People work beside this robot and touch its wrist. The piece covers the electronics at the back of a wrist joint and comes off for service.

Heights are along the joint's axis, from the middle of the housing's rim:
- The rim is Ø76 and slopes by 20°, highest on the side of the joint's port.
- On it lies a foam gasket, 3 mm thick, to be squeezed to about 2.
- Three M3 standoffs end at +19.1, on Ø60, at 60°, 180° and 300° from the port. Button heads are 1.65 mm high.
- Leads arch up to about +25 near the middle.
- Nothing may stand higher than +32.
- IP54, knocks, no sharp edges.
- 15,000 a year.

A thin, rounded hood at 15,000 a year suits injection moulding, and PC-ABS bears knocks.

Walls are 2 mm and the sides taper by 2° so that it leaves the mould. The top is at +27.5, its inside at +25.5, just over the leads, and its edge is rounded by 9 mm for hands.

At the rim a bead reaches 3 mm down over the housing with 0.4 mm of air. It sheds splashes before they meet the foam. A step inside sits where the foam is squeezed to 2 mm.

The screws stand on the standoffs, not on the foam, so tightening can't crush the gasket. Each head lies in a pocket 6.4 mm below the top, open toward the side, with 2 mm of plastic under it. Two shallow raised pads stand on the tall side, opposite the port.

The top's edge isn't the only one that hands meet. Left sharp, the bead's lower edge, the edges of the pads and the mouths of the pockets would miss the brief, so all of them are rounded by 0.5 mm. The mould parts at the bead's widest line, just above its lower rounding. Each pocket's floor runs into its walls with a radius of 0.3 mm, which leaves a flat 6 mm wide for the 5.7 mm head.

CAD program (build123d, mm):

```python
"""Small cap. z = 0 is the joint's output seam, 80 below the middle of the housing's rim."""

import math
from types import SimpleNamespace
from build123d import *

PITCH = {3: 0.5, 4: 0.7, 5: 0.8, 6: 1, 8: 1.25}
CLEARANCE = {3: 3.4, 4: 4.5, 6: 6.6}
DRAFT = 1
RING_WALL, SLIDE_RING = 1.5, 1
LARGE_SEAM = SimpleNamespace(name="Large", r=58, band=11, seat=3, pilot_r=55, pilot=3, rim=3, circle=49, screw=4, shank=13.2, washer=(8, 0.8), slot=4.5, twist=10)
MEDIUM_SEAM = SimpleNamespace(name="Medium", r=49, band=11, pilot_r=46, pilot=3, rim=3, circle=40.5, screw=4, shank=13.2, washer=(8, 0.8), slot=4.5, twist=12)
SMALL_SEAM = SimpleNamespace(name="Small", r=38, band=7, seat=2, pilot_r=35.5, pilot=2.5, rim=1.2, circle=31, screw=3, shank=9.5, washer=(6.4, 0.5), slot=3.2, twist=13)
for seam in (LARGE_SEAM, MEDIUM_SEAM, SMALL_SEAM):
    seam.port_r = seam.r - 0.5
    seam.ring = seam.band - SLIDE_RING
    seam.seat_r = seam.r - RING_WALL
    seam.keyhole = seam.washer[0] + 0.4
    seam.neck_r = seam.circle - seam.keyhole / 2 - 0.3
    seam.thread = round(seam.shank - seam.pilot - seam.rim + 2.5 * PITCH[seam.screw], 1)
STAR_T = 1.5
SHIM_T = 1
LINING_T = 0.5
SHAFT_FLAT = 0.7
BRAKE_WAVE = 1.2
BEARING_WAVE = 1
PIN_LENGTH = 16
PIN_HEAD = 2.2
PIN_GAP = 0.7
PLATE_T, BOARD_GAP, BOARD_T, GUIDE_GAP, GUIDE_T = 3, 5, 1.6, 10, 1
SHAFT_GAP = 1.8
MAGNET_GAP = 1.4
MAGNET_T = 2
MAGNET_HUB = 4
DISC_GAP = 1.65
REAR_WALL = 3  # between motor and brake
AXLE_STEP = 0.5
MAGNET_SHIM = 0.8  # picked for each joint from 0.1 to 1.5 in steps of 0.1, which sets the reader's gap to 0.5 within 0.05
RIM_SLANT = 20
CAP_LIP = 3
CAP_BEAD = 4
GASKET_FITTED = 2
CAP_PADS = ((38, 0.6, 22), (12, 1.1, 7))  # on the small caps: width, height, distance from the top
CAP_ROUND = 0.5  # for hands: on the bead's lower edge, the pads and the pockets' mouths


def joint_size(**sizes):
    """One size of joint. Its axis is z, from the output seam toward the cap; its port looks along x."""
    j = SimpleNamespace(**sizes)
    j.name, j.r = j.seam.name, j.seam.r
    j.shaft_r, j.bearing_r, j.bearing_w = j.bearing[0] / 2, j.bearing[1] / 2, j.bearing[2]
    j.nose = j.seam.band - j.seam.seat  # leaves 4.2 or 3.3 mm above the washers for the spanner
    j.front_bearing = j.pad - 0.5 - j.bearing_w
    j.ring_top = j.pad + j.ring_w
    j.shoulder = j.pad + j.gear_length
    j.race_top = j.shoulder - j.brim
    j.race_low = j.race_top - j.race_w
    j.gear_angles = [j.gear_start + 30 * k for k in range(12)]
    j.gear_thread = j.gear_screw - j.brim - j.race_w + 2.5 * PITCH[j.seam.screw]
    j.stack_low = j.shoulder + 3 + j.winding
    j.stack_top = j.stack_low + j.stack
    j.wall_low = j.stack_top + j.winding + 1.5
    j.wall_top = j.wall_low + REAR_WALL
    j.seat_top = j.rear_bearing - 2
    j.boss_low = max(j.rear_bearing - 1, j.stack_top)  # the rear bearing's boss keeps clear of the bar that bores the stator's seat
    j.lip_low = j.rear_bearing + j.bearing_w + BEARING_WAVE
    j.clip_low = j.lip_low + 3.5
    j.star = j.clip_low + j.clip[0] + SHIM_T + LINING_T
    j.linings = (j.star - LINING_T, j.star + STAR_T)
    j.friction_washers = (j.linings[0] - SHIM_T, j.linings[1] + LINING_T)
    j.shim = j.friction_washers[1] + SHIM_T + BRAKE_WAVE
    j.clip_high = j.shim + SHIM_T
    j.flat, j.flat_low = j.shaft_r - SHAFT_FLAT, j.clip_low + j.clip[0] / 2
    j.pin_foot = j.star - PIN_GAP - PIN_HEAD - PIN_LENGTH
    j.pin_boss = round(j.pin_foot + PIN_LENGTH - 1.3, 1)
    j.plate = j.star + STAR_T + 2.5
    j.board = j.plate + PLATE_T + BOARD_GAP
    j.shaft_top, j.disc = j.board - SHAFT_GAP, j.board - DISC_GAP
    j.magnet = j.board + BOARD_T + MAGNET_GAP
    j.axle_shoulder = j.magnet - MAGNET_SHIM
    j.axle_low, j.axle_top = -j.seam.pilot - 3, j.magnet + MAGNET_T + MAGNET_HUB
    j.axle_seat_r, j.magnet_seat_r, j.axle_flat = j.axle_r + AXLE_STEP, j.axle_r - AXLE_STEP, j.axle_r - 2 * AXLE_STEP
    j.guide = j.board + BOARD_T + GUIDE_GAP
    j.rim_plane = Plane(Pos(0, 0, j.centre + j.rim) * Rot(0, -RIM_SLANT, 0))
    return j


SMALL = joint_size(
    seam=SMALL_SEAM, centre=52.5, port=47.2, rim=27.5, shell=2.2, wall=3, blend=(4, 8), window=19,
    cap_top=55, cap_tilt=0, cap_edge=9, cap_wall=2, cap_taper=2,
    post_circle=30, posts={60: 8, 180: 8, 300: 8},
    pad=6, gear_r=35, gear_length=23.5, brim=2.4, race_w=14.1, gear_circle=32, gear_start=0, gear_screw=25,  # gear size 14
    ring_r=25, ring_w=6, teeth_r=17.8, ring_circle=22, ring_screws=8, ring_screw=20, roller=4, rollers=36, o_rings=(37, 55, 1),
    stator_r=25, stack=14, winding=4, stator_rim=1.6, gap_r=17.5, rotor_bore=26, rotor_seat=26, carrier_press=0.035,
    bearing=(17, 26, 5, 19.9), bearing_name="6803", wave_bore=19, seal=(22, 28, 4), rear_bearing=54.5, shaft_bore=13, axle_r=6, axle_bore=8,
    clip=(1, 16.2, 2.3, 3.8), shim_r=12, pin_circle=28.5, pin_angle=120, lead_angle=240, disc_r=14, magnet_r=14.25, reader_r=11.25,
    star_points=6, star_flank=[(8, 7.2), (23.7, 1.8), (26.6, 0)], star_root=3, star_window=((15, 2.8), (18.5, 1.4)),
    brake_spring=(0.2, 2.85, 30), bearing_spring=(0.4, 1.65, 70),
    lead_circle=30, bushing_d=5.5, bushing_bore=3.6, grip=6, grip_bore=2.2,
    board_r=34, board_flat=26, pad_size=(10, 26), pad_x=-21, plugs=[(19.5, -4), (1, -21), (20.5, 5.5), (0, 20), (-12, -17.5), (-23.5, 16.8)])


def polar(r, angle):
    return r * math.cos(math.radians(angle)), r * math.sin(math.radians(angle))


def half_section(points):
    """The closed outline through points (radius, z), to revolve about z."""
    with BuildSketch(Plane.XZ) as section:
        with BuildLine():
            Polyline(*points, close=True)
        make_face()
    return section.sketch


def band(inner, outer, low, high):
    return [(inner, low), (outer, low), (outer, high), (inner, high)]


def ring(inner, outer, low, high):
    with BuildPart() as piece:
        revolve(half_section(band(inner, outer, low, high)))
    return piece.part


def spokes(plane, inner, outer, width, angles):
    """Round-ended bars on a plane, each from one radius to another."""
    with BuildSketch(plane) as bars:
        for angle in angles:
            with Locations(polar((inner + outer) / 2, angle)):
                SlotCenterToCenter(outer - inner, width, rotation=angle)
    return bars.sketch


def rim_level(j, rise):
    """A plane parallel to the housing's slanted rim, so much higher along the axis."""
    return Plane(Pos(0, 0, rise) * j.rim_plane.location)


def rim_band(j, r, taper, low, high):
    """A slice of a cone between two slanted planes; r is its radius at the middle of the rim."""
    middle, lean = j.centre + j.rim, 40 * math.tan(math.radians(taper))
    with BuildPart() as piece:
        revolve(half_section([(0, middle - 40), (r + lean, middle - 40), (r - lean, middle + 40), (0, middle + 40)]))
        split(bisect_by=rim_level(j, low))
        split(bisect_by=rim_level(j, high), keep=Keep.BOTTOM)
    return piece.part


def cap_dome(j, inset):
    middle, lean = j.centre + j.rim, 50 * math.tan(math.radians(j.cap_taper))
    with BuildPart() as dome:
        revolve(half_section([(0, middle - 50), (j.r - inset + lean, middle - 50), (j.r - inset - lean, middle + 50), (0, middle + 50)]))
        split(bisect_by=Plane(Pos(0, 0, j.centre + j.cap_top) * Rot(0, -j.cap_tilt, 0)).offset(-inset), keep=Keep.BOTTOM)
        fillet(dome.faces().sort_by(Axis.Z)[-1].edges(), j.cap_edge - inset)
    return dome.part


def cap_seat(j, angle):
    """Height of the face under a cap screw's head."""
    return j.guide + GUIDE_T + j.posts[angle] + j.cap_wall


def cap_pockets(j):
    """The room for the screws' heads. Floor and walls are blended, so that each mouth is one smooth loop."""
    with BuildPart() as pockets:
        for angle in j.posts:
            with BuildPart() as pocket:
                extrude(spokes(Plane.XY.offset(cap_seat(j, angle)), j.post_circle, j.r, 6.6, [angle]), amount=15, taper=-2 * DRAFT)
                fillet(pocket.edges().group_by(Axis.Z)[0], 0.3)
    return pockets.part


def cap_outside(j):
    with BuildPart() as body:
        add(cap_dome(j, 0))
        add(cap_pockets(j), mode=Mode.SUBTRACT)
        fillet(body.edges(Select.NEW), CAP_ROUND)
        if j is SMALL:  # two raised pads on the tall side
            for width, proud, below_top in CAP_PADS:
                top, half, lean = j.centre + j.cap_top - below_top, width / 2, 40 * math.tan(math.radians(DRAFT))
                with BuildPart() as pad:
                    with BuildSketch(Plane.YZ.offset(12 - j.r)) as outline:
                        Polygon((half, top), (-half, top), (-half - lean, top - 40), (half + lean, top - 40), align=None)
                        fillet(outline.vertices().group_by(Axis.Y)[-1], 2 * CAP_ROUND)
                    extrude(amount=-24)
                    add(cap_dome(j, -proud), mode=Mode.INTERSECT)
                    fillet(pad.edges(Select.NEW).sort_by(Axis.Z)[1:], CAP_ROUND)  # all but the lowest, which is cut off at the rim
        split(bisect_by=rim_level(j, 0))
        with BuildPart() as bead:
            add(rim_band(j, j.r + 2, 0.6, -CAP_LIP, CAP_BEAD))
            fillet(bead.faces().sort_by(Axis.Z)[-1].edges(), 0.9)
            fillet(bead.faces().filter_by(GeomType.PLANE).sort_by(Axis.Z)[0].edges(), CAP_ROUND)
    return body.part


def cap_inside(j):
    with BuildPart() as room:
        add(cap_dome(j, j.cap_wall))
        split(bisect_by=rim_level(j, 0))
        for angle in j.posts:
            boss = spokes(Plane.XY.offset(cap_seat(j, angle) - j.cap_wall), j.post_circle, j.r, 10, [angle])
            extrude(boss, amount=18, taper=-2 * DRAFT, mode=Mode.SUBTRACT)
        add(rim_band(j, j.r + 0.4, 0.6, -CAP_LIP, GASKET_FITTED / math.cos(math.radians(RIM_SLANT))))
        for angle in j.posts:
            with Locations(polar(j.post_circle, angle)):
                add(ring(0, CLEARANCE[3] / 2, cap_seat(j, angle) - j.cap_wall - 1, cap_seat(j, angle)))
    return room.part


j = SMALL

with BuildPart() as piece:
    add(cap_outside(j))
    add(cap_inside(j), mode=Mode.SUBTRACT)

result = piece.part
```
